Hidden corner block that joins the end box of a table football cabinet to its side wall. Four per table, so 80,000 a year.

Heights run down from the cabinet's rim.
- It stands between two box walls whose inner faces are 59 mm apart. Each wall has a recess for it, 2 mm deep and 15 mm wide, from 20 to 128 mm down. It is glued into both, and to the lid above.
- Two M6 bolts come through the side wall at 32 and 110 mm down, 31 mm from the inner face of the wall nearer the field. They reach 16 mm past the side wall's inner face.
- A person leaning on the corner puts 300 N through the two bolts, and the bolts may be tightened again over the years.
- The bolts are tightened from outside. The box has no floor, so the block's inner face can be reached from below, but only through the 59 mm between the walls.

The bolts need a steel thread that cannot turn or fall out, since nobody should have to hold a nut up in that narrow box while tightening from outside. I use pronged T-nuts hammered into the inner face: the bolt draws the flange against the block, so the harder it is tightened the firmer the nut sits.

Prongs are driven in round a hole centred only 12 mm from the block's upper end, where MDF could split. Plywood's crossed plies hold there, so the block is 15 mm plywood, sawn to 108 x 63 mm. The 63 mm fills the 59 mm between the walls and both 2 mm recesses, which locates the block while the glue sets.

The two holes are 7.5 mm for the nuts' barrels. They lie 1.5 mm off the block's centre line to meet the bolts. The block stays unpainted, because three of its edges are glue faces.

The model, in CadQuery:

```python
"""Cleat."""

import cadquery as cq

BOARD = 12
BOX_W = 80
BOX_DOWN = 10
CORNER_BOLTS = (32, 110)
GOAL_T, CLEAT_T, REBATE, BOX_BOTTOM = 9, 15, 2, 128
WALL_DOWN = BOX_DOWN + BOARD - REBATE
WALL_H, WALL_MID = BOX_BOTTOM - WALL_DOWN, (BOX_BOTTOM + WALL_DOWN) / 2
ROOM_W = BOX_W - BOARD - GOAL_T
CLEAT_W, ROOM_OFF = ROOM_W + 2 * REBATE, (GOAL_T - BOARD) / 2
M6_TEE = 7.5

cleat = (
    cq.Workplane("XY")
    .pushPoints([(WALL_MID, ROOM_OFF)])
    .box(WALL_H, CLEAT_W, CLEAT_T)
    .faces(">Z")
    .workplane(origin=(0, 0, 0))
    .pushPoints([(down, 0) for down in CORNER_BOLTS])
    .hole(M6_TEE)
)

result = cleat
```
